- Anchors the fixed axle of a rope drum in an aluminium bracket. 75 a year, three in each machine.
- Datum: the bracket's face on the drum's side; depth counts into the bracket.
- Bracket: 11 mm thick there, with a reamed 10 mm hole in an ear of 16 mm diameter. Behind it, a motor's body comes within 15.5 mm of the axle's centre.
- Axle: ISO 7379 shoulder screw, shoulder 6 x 30, thread M5 x 9.5, tightened to 4 Nm. The underside of its head stands 25 mm before the datum.
- The drum's last bearing ring ends 0.5 mm before the datum. A wave washer, 6.1 x 8.2 and 1 mm free, fills that gap and must stay pressed even if the shoulder is long and the bearings are narrow.
- Ropes pull the drum sideways with up to 140 N. The axle must stand square and never work loose.

The screw's tightening decides the material. At 4 Nm an M5 thread pulls about 4 / (0.2 x 0.005) = 4,000 N, and the shoulder bears on a ring of only 8.6 mm²: 465 MPa. Aluminium would yield, so a bush of tempered 42CrMo4 takes both the shoulder and the thread. The clamping force closes inside the steel. With the shoulder right at the thread, though, the screw stretches by less than 0.01 mm, and a little settling could slacken it. So the M5 thread goes in with medium-strength thread locker, kept off the bearings.

The shoulder reaches 5 mm into the bracket, so its seat lies at that depth, at the end of a 6 mm pilot bore. The M5 thread follows for 10 mm.

The shank is 10.03 mm, a press fit of 0.03 mm. A flange 13 mm across and 4 mm thick bears on the bracket's rear face, clear of the motor, and keeps the drum from pulling the bush through. The front end stands 0.2 mm proud, which leaves the washer 0.3 mm and keeps it pressed at unlucky tolerances. Shank, flange, pilot and seat are turned in one chucking, so the axle stands square.

The part in OpenSCAD (millimetres):

```openscad
// Axle bush. The axle lies on the z axis. The brief's datum, the bracket's face on the drum's side, is at z = 33 (STEP_Z); depth counts toward +z.

$fn = 96;

NOTCH_Z = 44;
STEP_Z = 33;
BARREL_Z = [8, 18.5];
DRUM_BEARING = [6, 13, 5];
AXLE_L = 30;
AXLE_THREAD = [5, 9.5];  // ISO 7379 shoulder screw, tightened to 4 Nm
AXLE_BUSH_D = 10;  // the screw's shoulder seats in this steel bush, which holds its thread too
AXLE_BUSH_FLANGE = [13, 4];
AXLE_BUSH_PRESS = 0.03;
AXLE_BUSH_END = STEP_Z - 0.2;  // it stands proud and keeps the drum's wave washer pressed, since shoulders are sold long and bearings narrow
AXLE_SEAT = BARREL_Z[0] + AXLE_L;
AXLE_BUSH_TOP = NOTCH_Z + AXLE_BUSH_FLANGE[1];

shank = (AXLE_BUSH_D + AXLE_BUSH_PRESS) / 2;
flange = AXLE_BUSH_FLANGE[0] / 2;
pilot = DRUM_BEARING[0] / 2;
thread = AXLE_THREAD[0] / 2;
lead = 0.3;

module bush() {
    rotate_extrude()
        polygon([
            [pilot + lead, AXLE_BUSH_END],
            [shank - lead, AXLE_BUSH_END],
            [shank, AXLE_BUSH_END + lead],
            [shank, NOTCH_Z],
            [flange, NOTCH_Z],
            [flange, AXLE_BUSH_TOP - lead],
            [flange - lead, AXLE_BUSH_TOP],
            [thread, AXLE_BUSH_TOP],
            [thread, AXLE_SEAT],
            [pilot, AXLE_SEAT],
            [pilot, AXLE_BUSH_END + lead]
        ]);
}

bush();
```
